A stub antenna stands on the nose of a driverless vehicle, where it can be knocked. Two of these brackets hold it, one below its flange and one above, the lower one turned over.

- The antenna's axis is upright, 29 mm out from the wall. Its flange is 38 mm across and 14 thick, and is gripped between the two brackets.
- Below the flange is an M16 stud, 12 mm long, with a nut. Above it, the antenna stays 16 mm thick for 8 mm, then tapers.
- Each bracket fixes to M4 threads in the wall, 26 mm apart across the axis and 26 mm beyond the flange's face.
- The antenna's lead comes out of the wall between the brackets.
- The antenna weighs 50 g. The hall is dusty and dry.
- One drawing must serve both places; 60 pieces a year.

An angle with a shelf and a leg does this job, and if everything is symmetrical about the antenna's axis, the same piece works either way up. I cut it by laser from 2 mm DC01 and bend it once, with an inside radius of 2 mm. It is painted red, so people see it before they walk into it.

The shelf is 46 mm wide and reaches 54 mm from the wall. It covers the 38 mm flange with 4 mm to spare at each side and 6 at the front, so a knock at the flange meets the bracket first. Above the upper shelf, 76 mm of the antenna stand bare, and a knock there still lands on it. The front corners are rounded to R12 for the same passers-by.

One 16.5 mm hole, 29 mm out, takes the stud in the lower bracket and the antenna's neck in the upper one.

The leg is 38 mm high. Its two 4.5 mm holes sit 26 mm from the shelf's face, which leaves about 10 mm of sheet beyond them.

CAD program (build123d, mm):

```python
"""Antenna bracket. Its shelf lies on y = 0; the lower one is the same, turned over."""

import math
from build123d import *

SHEET, SHEET_R, THIN = 1.5, 1.5, 2
ANTENNA_OUT = 29
ANTENNA_BRACKET = (46, 38, 54)
ANTENNA_SCREWS = (26, 26)
CLEAR = {3: 3.4, 4: 4.5, 5: 5.5, 6: 6.6, 8: 9, 10: 11, 12: 13.5, 16: 17.5}
UP = (Align.CENTER, Align.CENTER, Align.MIN)
CUT = Mode.SUBTRACT


def outline(*points, mode=Mode.ADD):
    """A polygon; a third number rounds that corner."""
    if sum(a[0] * b[1] - a[1] * b[0] for a, b in zip(points, points[1:] + points[:1])) < 0:
        points = points[::-1]
    face = Face(Wire.make_polygon([p[:2] for p in points]))
    for u, v, r in (p for p in points if len(p) == 3):
        face = face.fillet_2d(r, [face.vertices().sort_by_distance((u, v, 0))[0]])
    add(face, mode=mode)


def bar(d, z0, z1, places=((0, 0),), mode=Mode.ADD):
    """Round bars along z, or holes if they are cut."""
    with Locations(*[(u, v, min(z0, z1)) for u, v in places]):
        Cylinder(d / 2, abs(z1 - z0), align=UP, mode=mode)


def drill(d, depth, at, along, point=True):
    """A hole from a point along a direction; a blind one ends in the drill's cone."""
    with Locations(Plane(at, z_dir=along).location):
        Cylinder(d / 2, depth, align=UP, mode=CUT)
        if point:
            with Locations((0, 0, depth)):
                Cone(d / 2, 0, d / 2 / math.tan(math.radians(59)), align=UP, mode=CUT)


def folded(plane, path, span, t=SHEET, r=SHEET_R):
    """A bent strip: path is one face of the sheet, and the metal lies to its left. It spans two heights over the plane."""
    path = [Vector(p) for p in path]
    left = [Vector(-(b - a).Y, (b - a).X).normalized() for a, b in zip(path, path[1:])]
    near, far = [(path[0].X, path[0].Y)], [tuple(path[0] + left[0] * t)[:2]]
    for p, a, b in zip(path[1:], left, left[1:]):
        q, turns_left = p + (a + b) * (t / (1 + a.dot(b))), a.cross(b).Z > 0
        near.append((p.X, p.Y, r + t * turns_left))
        far.append((q.X, q.Y, r + t * (not turns_left)))
    with BuildSketch(plane.offset(span[0])) as section:
        outline(*near, tuple(path[-1])[:2], tuple(path[-1] + left[-1] * t)[:2], *far[::-1])
    extrude(section.sketch, span[1] - span[0], dir=plane.z_dir)


ANTENNA_HOLES = [(s * ANTENNA_SCREWS[0] / 2, ANTENNA_SCREWS[1]) for s in (-1, 1)]
FLANK = Plane.YZ  # (up, out), over places along the wall

width, high, out = ANTENNA_BRACKET
with BuildPart() as bracket:
    folded(FLANK, [(0, out), (0, 0), (high, 0)], (-width / 2, width / 2), THIN, THIN)
    fillet(bracket.edges().filter_by(Axis.Y).group_by(Axis.Z)[-1], 12)
    drill(16.5, THIN, (0, 0, ANTENNA_OUT), (0, 1, 0), point=False)
    bar(CLEAR[4], 0, THIN, ANTENNA_HOLES, CUT)

result = bracket.part
```
